A quadcopter for schools stands on four legs, one under each motor, so 800 are needed a year. The leg carries a foot and shields the motor from knocks from outside.

Datum: motor axis at the arm's underside, x outward, z up, mm.
- Arm above: rounded end of radius 15, 4 thick; a 4 thick guard and a motor 27.9 across lie on it.
- Two M3 motor screws at y ±9.5 also hold the leg; their heads are 5.7 across and must be reached from below.
- Two more at x ±8 are already in, with heads 5.7 across and 1.65 high under the arm.
- Propeller blades sweep above z 23.
- Foot: a socket with its rim's middle at (33.7, −43.6), leaning 12° outward at the bottom; it takes a stub 22 wide, about 18 to 20 deep and 10 long.
- Landing: 25 N up at x 39.
- Hard knocks are common.

Hard knocks and 800 pieces a year point to moulded polycarbonate. The leg is symmetrical about its middle plane and the mould parts there, so one shape fits every corner. Only the seat and its holes need a slide.

The seat is 4 mm thick and 26 mm wide. Pockets 6.2 mm across and 2 deep clear the two screw heads already in place. A landing tips the seat about the arm's end, 15 mm out, so the two leg screws share 25 × (39 − 15) / 15 = 40 N, which is little for M3.

Below the seat a bowed strut, a brace and a ribbed thigh form a truss. The strut is 12.6 mm wide, just narrow enough for the screw heads to pass. The thigh has a 2 mm middle web, edges that thin from 3.6 mm at the web to 1.4 mm at the flanks, and 1.6 mm ribs.

The horn outside the motor rises to z 20.5, short of the blades. Inside corners are rounded by 1 to 1.8 mm, because polycarbonate cracks at notches.

The model, in FreeCAD:

```python
"""Leg. A ribbed moulding that parts in its middle plane: seat, bowed strut, thigh, and a horn that shields the motor.

Here z is measured from the ground: the arm's underside, the brief's z 0, lies at z 80.
"""

import math
import FreeCAD as App
import Part
from FreeCAD import Vector

ROTORS = {  # side, end, hand (1: anticlockwise from above), angle of the first blade
    "front left": (1, -1, -1, 76),
    "front right": (-1, -1, 1, 70),
    "rear right": (-1, 1, -1, 87),
    "rear left": (1, 1, 1, 63),
}
CORNERS = [(side, end) for side, end, _, _ in ROTORS.values()]
LEG_H = 80
M3_HOLE = 3.2
MOTOR_CROSS = (16, 19)
THIGH = [(42.5, 50), (37.5, 67), (32.5, 76), (32, 91), (23.5, 100.5), (15, 100.5), (15, 83), (4, 83), (4, 69), (8, 56), (18, 45)]  # from the front of the ankle round to its back
THIGH_CROWN = [(5, 2), (6, 17)]  # each side of the parting: width and slope of the two facets
THIGH_R, THIGH_WALL, THIGH_RIB_Z, THIGH_WINDOW = 3, 3.4, 55, (24, 66, 13, 5, -60)  # window: x, z, length, width, slant
STRUT = [(-16, 79), (-15.3, 63), (1, 48.3), (25, 39)]  # middle line of the bowed strut
BRACE, BRACE_T = [(-9, 79), (11, 55)], 2.6
WEDGES, WEDGE_W = [[(13.5, 47.4), (18.4, 44)], [(2.4, 69.5), (5.1, 64.5)]], 2.2  # slots that core out the sharp ends of the windows beside strut and brace
STRUT_W, STRUT_T, STRUT_R = 12.6, 4, 20  # narrow enough to let the leg screws pass
SEAT_X, SEAT_W, SEAT_T = (-19, 17), 26, 4
HORN_LEAN, HORN_WALL = 2, 3
POCKET_R, CORNER_R, ROOT_R = 1.8, 1.5, 1  # inside radii of the pockets' corners; of their floors and the horn's foot; of the roots of strut, brace and seat
LEG_WALL, LEG_RIB, DRAFT, HEAD_POCKET = 2, 1.6, 1, (6.2, 2)  # the pockets take the heads of two motor screws
FOOT_AT = (33.7, 36.4)
FOOT_TILT = 12
ANKLE = [(2, -9.7, 10), (-10, -8.9, 9.1)]  # the leg's end in the foot: height, back, front


def quad(x, y):
    """A point and its mirror images in both centre planes."""
    return list(dict.fromkeys((side * x, end * y) for side, end in CORNERS))


ARM_HOLES, LEG_HOLES = quad(MOTOR_CROSS[0] / 2, 0), quad(0, MOTOR_CROSS[1] / 2)  # two screws hold a motor, two more take the leg with it
FOOT_PLACE = App.Placement(Vector(FOOT_AT[0], 0, FOOT_AT[1]), App.Rotation(Vector(0, 1, 0), -FOOT_TILT))


def upright(shape):
    """Stands a shape drawn in XY on the parting: its y becomes z, its height runs along -y."""
    return shape.rotated(Vector(0, 0, 0), Vector(1, 0, 0), 90)


def draft(profile, amount, taper):
    """A profile drawn out from the parting, with sides that lean in by taper degrees."""
    end = profile.makeOffset2D(-abs(amount) * math.tan(math.radians(taper)), join=2)
    end = end.Wires[0].translated(Vector(0, 0, amount))
    return upright(Part.makeLoft([profile.Wires[0], end], True, True))


def rounded(points, radius):
    """A polygon with rounded corners."""
    points = [Vector(*point) for point in points]
    arcs = []
    for before, corner, after in zip(points[-1:] + points[:-1], points, points[1:] + points[:1]):
        a, b = (before - corner).normalize(), (after - corner).normalize()
        half = a.getAngle(b) / 2
        reach = radius / math.tan(half)
        middle = corner + (a + b).normalize() * (radius / math.sin(half) - radius)
        arcs.append((corner + a * reach, middle, corner + b * reach))
    edges = []
    for arc, following in zip(arcs, arcs[1:] + arcs[:1]):
        edges.append(Part.Arc(*arc).toShape())
        edges.append(Part.LineSegment(arc[2], following[0]).toShape())
    return Part.Face(Part.Wire(edges))


def eased(face, radius):
    """A face offset in and out again, which rounds every corner."""
    return face.makeOffset2D(-radius).makeOffset2D(radius)


def thigh_outline():
    in_leg = lambda x, z: ((point := FOOT_PLACE.multVec(Vector(x, 0, z))).x, point.z)
    return rounded([*THIGH, *[in_leg(back, z) for z, back, _ in ANKLE], *[in_leg(front, z) for z, _, front in reversed(ANKLE)]], THIGH_R)


def thigh():
    """One half of the solid thigh, from the parting to its flank."""
    outline, depth = thigh_outline(), 0
    sections = [outline.Wires[0]]
    for width, slope in THIGH_CROWN:
        depth += width
        outline = outline.makeOffset2D(-width * math.tan(math.radians(slope)), join=2)
        sections.append(outline.Wires[0].translated(Vector(0, 0, depth)))
    return upright(Part.makeLoft(sections, True, True))


def band(points, thickness):
    """A strip along a line with rounded bends."""
    points = [Vector(*point) for point in points]
    ways = [(b - a).normalize() for a, b in zip(points, points[1:])]
    normals = [Vector(-way.y, way.x, 0) for way in ways]
    stations = [(points[0], normals[0])]  # points of the middle line, each with its normal
    for i, bend in enumerate(points[1:-1]):
        half = ways[i].getAngle(ways[i + 1]) / 2
        reach = STRUT_R * math.tan(half)
        middle = bend + (ways[i + 1] - ways[i]).normalize() * (STRUT_R / math.cos(half) - STRUT_R)
        stations.append((bend - ways[i] * reach, normals[i]))
        stations.append((middle, (normals[i] + normals[i + 1]).normalize()))
        stations.append((bend + ways[i + 1] * reach, normals[i + 1]))
    stations.append((points[-1], normals[-1]))

    r = thickness / 2
    left = [at + normal * r for at, normal in stations]
    right = [at - normal * r for at, normal in reversed(stations)]
    tips = points[-1] + ways[-1] * r, points[0] - ways[0] * r
    edges = []
    for side, tip, other in ((left, tips[0], right), (right, tips[1], left)):
        for i in range(0, len(side) - 1, 3):
            edges.append(Part.LineSegment(side[i], side[i + 1]).toShape())
            if i + 3 < len(side):
                edges.append(Part.Arc(side[i + 1], side[i + 2], side[i + 3]).toShape())
        edges.append(Part.Arc(side[-1], tip, other[0]).toShape())
    return Part.Face(Part.Wire(edges))


def over_the_seat():
    """The room above the leg's seat and inside its horn, from the side."""
    return rounded([(-LEG_H, LEG_H), (SEAT_X[1], LEG_H), (SEAT_X[1] + LEG_H * math.tan(math.radians(HORN_LEAN)), 2 * LEG_H), (-LEG_H, 2 * LEG_H)], CORNER_R)


def seat_underside(y):
    """Its height at y from the parting; the seat is SEAT_T thick under the screws."""
    return LEG_H - SEAT_T + (y - MOTOR_CROSS[1] / 2 + 1) * math.tan(math.radians(DRAFT))


def inside_corners(part, least=20):
    """The hollow edges of a part at which its surface turns by more than least degrees."""
    corners = []
    for edge in part.Edges:
        middle = edge.valueAt((edge.FirstParameter + edge.LastParameter) / 2)
        faces = [face for face in part.Faces if any(edge.isSame(other) for other in face.Edges)]
        a, *b = [face.normalAt(*face.Surface.parameter(middle)) for face in faces]
        if b and math.degrees(a.getAngle(b[0])) > least and part.isInside(middle + (a - b[0]).normalize() * 0.02, 1e-6, False):
            corners.append(edge)
    return corners


seat = Part.makePlane(SEAT_X[1] - SEAT_X[0], 2 * SEAT_T, Vector(SEAT_X[0], seat_underside(0), 0))

# all that lies between strut and thigh
web = [Vector(*point) for point in (*STRUT, BRACE[1], (BRACE[1][0], BRACE[0][1]))]
web = Part.Face(Part.makePolygon(web + web[:1]))

# on both sides of the brace
windows = web.cut([thigh_outline(), seat, band(STRUT, STRUT_T), band(BRACE, BRACE_T)])
windows = [eased(window, ROOT_R) for window in windows.Faces]

foot_rib = Vector(FOOT_AT[0], FOOT_AT[1] + 0.5, 0)
pockets = thigh_outline().makeOffset2D(-THIGH_WALL).cut([
    Part.makePlane(2 * LEG_H, LEG_RIB, Vector(-LEG_H, THIGH_RIB_Z - LEG_RIB / 2, 0)),
    Part.makePlane(2 * LEG_H, LEG_RIB, foot_rib - Vector(LEG_H, LEG_RIB / 2, 0)).rotated(foot_rib, Vector(0, 0, 1), FOOT_TILT),
    # the seat runs on under the horn without a step
    Part.makePlane(2 * LEG_H, LEG_H - seat_underside(SEAT_W / 2), Vector(-LEG_H, seat_underside(SEAT_W / 2), 0)),
    Part.makePlane(LEG_H, LEG_H, Vector(SEAT_X[1] + HORN_WALL - LEG_H, LEG_H - 1, 0)),
])
*cells, horn_cell = [eased(pocket, POCKET_R) for pocket in sorted(pockets.Faces, key=lambda face: face.CenterOfMass.y)]

cores = []
for cell in cells:
    core = draft(cell, (LEG_WALL - SEAT_W) / 2, DRAFT).translated(Vector(0, -SEAT_W / 2, 0))
    floor = [edge for edge in core.Edges if edge.CenterOfMass.y > -LEG_WALL / 2 - 0.01]
    cores.append(core.makeFillet(CORNER_R, floor))
cores.append(draft(horn_cell, -SEAT_W / 2, DRAFT).translated(Vector(0, -SEAT_W / 2, 0)))

# one half of the leg
above = Part.makeBox(2 * LEG_H, 2 * LEG_H, LEG_H, Vector(-LEG_H, -LEG_H, LEG_H))
leg = draft(seat, SEAT_W / 2, DRAFT).cut(above)
strut = draft(band(STRUT, STRUT_T), STRUT_W / 2, DRAFT)
strut = strut.fuse(upright(web.extrude(Vector(0, 0, STRUT_W / 2)))).removeSplitter()
leg = leg.fuse(strut).removeSplitter()
leg = leg.fuse(thigh()).removeSplitter().Solids[0]
roots = [edge for edge in inside_corners(leg) if 0 <= edge.CenterOfMass.z <= LEG_H - ROOT_R]
leg = leg.makeFillet(ROOT_R, roots)
for core in cores:
    leg = leg.cut(core)
for opening in (*windows, *[band(wedge, WEDGE_W) for wedge in WEDGES]):
    leg = leg.cut(draft(opening, STRUT_W / 2 + 2 * ROOT_R, -DRAFT))

x, z, length, width, slant = THIGH_WINDOW
reach = (length - width) / 2
dx, dz = reach * math.cos(math.radians(slant)), reach * math.sin(math.radians(slant))
slot = band([(x - dx, z - dz), (x + dx, z + dz)], width)
leg = leg.cut(upright(slot.extrude(Vector(0, 0, LEG_WALL))))

# bevels at the seat's inner corners
bevel = Part.makePolygon([
    Vector(SEAT_X[0] - 1, -STRUT_W / 2 + 0.5, LEG_H),
    Vector(SEAT_X[0] - 1, -SEAT_W / 2 - 1, LEG_H),
    Vector(SEAT_X[0] + 10, -SEAT_W / 2 - 1, LEG_H),
    Vector(SEAT_X[0] - 1, -STRUT_W / 2 + 0.5, LEG_H),
])
leg = leg.cut(Part.Face(bevel).extrude(Vector(0, 0, -SEAT_T - 2 * ROOT_R)))
leg = leg.cut(upright(over_the_seat().extrude(Vector(0, 0, SEAT_W))))

leg = leg.fuse(leg.mirror(Vector(0, 0, 0), Vector(0, 1, 0))).removeSplitter()
for x, y in LEG_HOLES:
    leg = leg.cut(Part.makeCylinder(M3_HOLE / 2, SEAT_T + 1, Vector(x, y, LEG_H - SEAT_T - 1)))
for x, y in ARM_HOLES:
    head = Part.makeCylinder(HEAD_POCKET[0] / 2, HEAD_POCKET[1], Vector(x, y, LEG_H - HEAD_POCKET[1]))
    floor = [edge for edge in head.Edges if edge.CenterOfMass.z < LEG_H - HEAD_POCKET[1] + 0.01]
    leg = leg.cut(head.makeFillet(ROOT_R, floor))

result = leg
Part.show(result)
```
